Two motor controllers hang under each boom of a drone, on a finned cooling plate. A removable fairing must enclose them, leave the fins in the air, and come off without disturbing the plate. Two per aircraft, 300 a year.

Datum: boom axis; y aft from the leading edge at the wing's root.

- Boom diameter 25 mm.
- The fixed upper fairing meets this part at the height of the axis. Its half width is 15.5 at y 6.5, 22.5 at y 34, 23 from y 88 to 200, 18.5 at y 280 and 15.5 at y 316.
- Cooling plate 35.8 x 168 x 2 mm, centred at y 158, its top 33.5 mm below the axis. Fins hang 24 mm below it.
- Controllers on the plate: 30 mm wide, 14 high. Their plugs reach 18.5 mm from the middle, on one side at the front controller and on the other at the rear one, and 21 mm above the plate.
- Two clamps hold the boom inside the fairing, at y 38 to 58 and 195 to 215: 38 mm wide down to 13 mm below the axis, screw heads included, and 31 mm wide down to 15.5 mm.
- Screws of 2.2 mm, driven from below, at x ±18.3, y 67 and 249.
- The plate may reach 85 °C. Air loads only.

The cover carries only air loads, so it can be a thin shell. PA12 stands 85 °C at this load, and sintering makes the shape with its screw posts in one piece.

The wall is 1.1 mm. The underside has a window of 36.6 x 168.8 mm, which clears the plate by 0.4 mm all round. The cover drops straight down past plate and fins and bares the controllers' plugs. A rim 1.4 mm wide around the window reaches down to the plate's lower face, 35.5 mm below the axis, so the joint is flush.

Four posts carry the screws. Wells 5.2 mm wide take the screw heads up to 3 mm below the joint, so short screws reach the upper fairing. Both ends fit the boom's lower half, with a bore of 25.5 mm diameter. The cover is symmetric about the boom, so one shape serves both sides.

CAD program (CadQuery, mm):

```python
"""Pylon cover."""

import math
import cadquery as cq

PRINT_WALL = 1.0
GAP = 0.4  # all round the cooling plate
SMALL_CLEAR = 2.5
BOOM = (25, 22)
PYLON = [  # y, half width, bottom, top, height of the widest line, fullness above and below it; heights from the boom's axis
    (6.5, 15.5, -15.5, 15.5, 0, 2, 2),
    (34, 22.5, -19, 24, 0, 4, 4),
    (88, 23, -33, 26, 0, 5, 6),
    (200, 23, -33, 25, 0, 5, 6),
    (240, 22.5, -32, 20, 0, 4, 5),
    (280, 18.5, -21, 16.5, 0, 2.4, 2.6),
    (316, 15.5, -15.5, 15.5, 0, 2, 2),
]
PYLON_SCREW_X, PYLON_SCREW_Y = 18.3, (67, 249)
ESC_Y = (111, 205)
COOLING_FINS, COOLING_FIN, COOLING_PITCH = 6, (0.8, 142, 24), 7  # under the controllers' plate, back to its rear end: how many, their size, their pitch
ESC_PLATE, ESC_PLATE_Z = ((COOLING_FINS - 1) * COOLING_PITCH + COOLING_FIN[0], 168, 2), -33.5
ESC_PLATE_Y = sum(ESC_Y) / 2
FAR = 2000


def blend(rows, at):
    """The row at a station, on curves that pass through the given rows and never overshoot them."""
    rates = [[(v - u) / (b[0] - a[0]) for u, v in zip(a, b)] for a, b in zip(rows, rows[1:])]
    slopes = [rates[0], *([2 * p * q / (p + q) if p * q > 0 else 0 for p, q in zip(a, b)] for a, b in zip(rates, rates[1:])), rates[-1]]
    k = max(0, min(len(rows) - 2, sum(r[0] <= at for r in rows) - 1))
    h = rows[k + 1][0] - rows[k][0]
    t = (at - rows[k][0]) / h
    return [(1 + 2 * t) * (1 - t) ** 2 * a + t * (1 - t) ** 2 * h * p + t * t * (3 - 2 * t) * b + t * t * (t - 1) * h * q for a, b, p, q in zip(rows[k], rows[k + 1], slopes[k], slopes[k + 1])]


def stations(start, end, count):
    return [start + (end - start) * k / (count - 1) for k in range(count)]


def hull_point(rows, y, angle, inset=0.0):
    """A point of a rounded hull, at an angle from its widest line and inset from its outside."""
    _, half, bottom, top, mid, above, below = blend(rows, y)
    lean = [math.hypot(1, b - a) for a, b in zip(blend(rows, y - 0.5), blend(rows, y + 0.5))]
    c, s = math.cos(math.radians(angle)), math.sin(math.radians(angle))
    n, high = (above, top - mid - inset * lean[3]) if s > 0 else (below, mid - bottom - inset * lean[2])
    r = (abs(c) ** n + abs(s) ** n) ** (-1 / n)
    return cq.Vector((half - inset * lean[1]) * r * c, y, mid + high * r * s)


def hull_section(rows, y, inset=0.0):
    points = [hull_point(rows, y, 15 * k - 90, inset) for k in range(24)]
    return cq.Wire.assembleEdges([cq.Edge.makeSpline(points, periodic=True, parameters=list(range(25)))])


def pylon_body(inset=0.0):
    sections = [hull_section(PYLON, y, inset) for y in stations(PYLON[0][0] - inset, PYLON[-1][0] + inset, 19)]
    return cq.Workplane(obj=cq.Solid.makeLoft(sections))


PYLON_HOLES = [(way * PYLON_SCREW_X, y) for y in PYLON_SCREW_Y for way in (-1, 1)]
PYLON_GRIP = 3


def pylon_shell():
    """The pylon's skin below the boom's axis."""
    start, end = PYLON[0][0], PYLON[-1][0]
    between = cq.Workplane("XZ", origin=(0, start + 4, 0)).rect(2 * FAR, 2 * FAR).extrude(-(end - start - 8))
    room = pylon_body(PRINT_WALL + 0.1).intersect(between)
    boom = cq.Workplane("XZ").circle(BOOM[0] / 2 + 0.25).extrude(end + 1, both=True)
    lower = cq.Workplane("XY").rect(2 * FAR, 2 * FAR).extrude(-FAR)
    return pylon_body().cut(room).cut(boom).intersect(lower)


under, rim = ESC_PLATE_Z - ESC_PLATE[2], 1.4
width, length = (size + 2 * GAP for size in ESC_PLATE[:2])
core = pylon_body(0.5)

posts = cq.Workplane("XY").pushPoints(PYLON_HOLES).circle(3.9).extrude(-40).intersect(core)
frame = (
    cq.Workplane("XY", origin=(0, ESC_PLATE_Y, under))
    .rect(width + 2 * rim, length + 2 * rim)
    .extrude(10)
    .edges("|Z")
    .fillet(rim)
    .cut(core)
)
opening = cq.Workplane("XY", origin=(0, ESC_PLATE_Y, under)).box(width, length, 22)
screws = cq.Workplane("XY", origin=(0, 0, -PYLON_GRIP)).pushPoints(PYLON_HOLES)

# carries nothing: it comes off over the controllers' plate and bares their plugs
cover = (
    pylon_shell()
    .union(posts)
    .union(frame)
    .cut(opening)
    .cut(screws.circle(2.6).extrude(-40, combine=False))
    .cut(screws.circle(SMALL_CLEAR / 2).extrude(5, combine=False, both=True))
)

result = cover
```
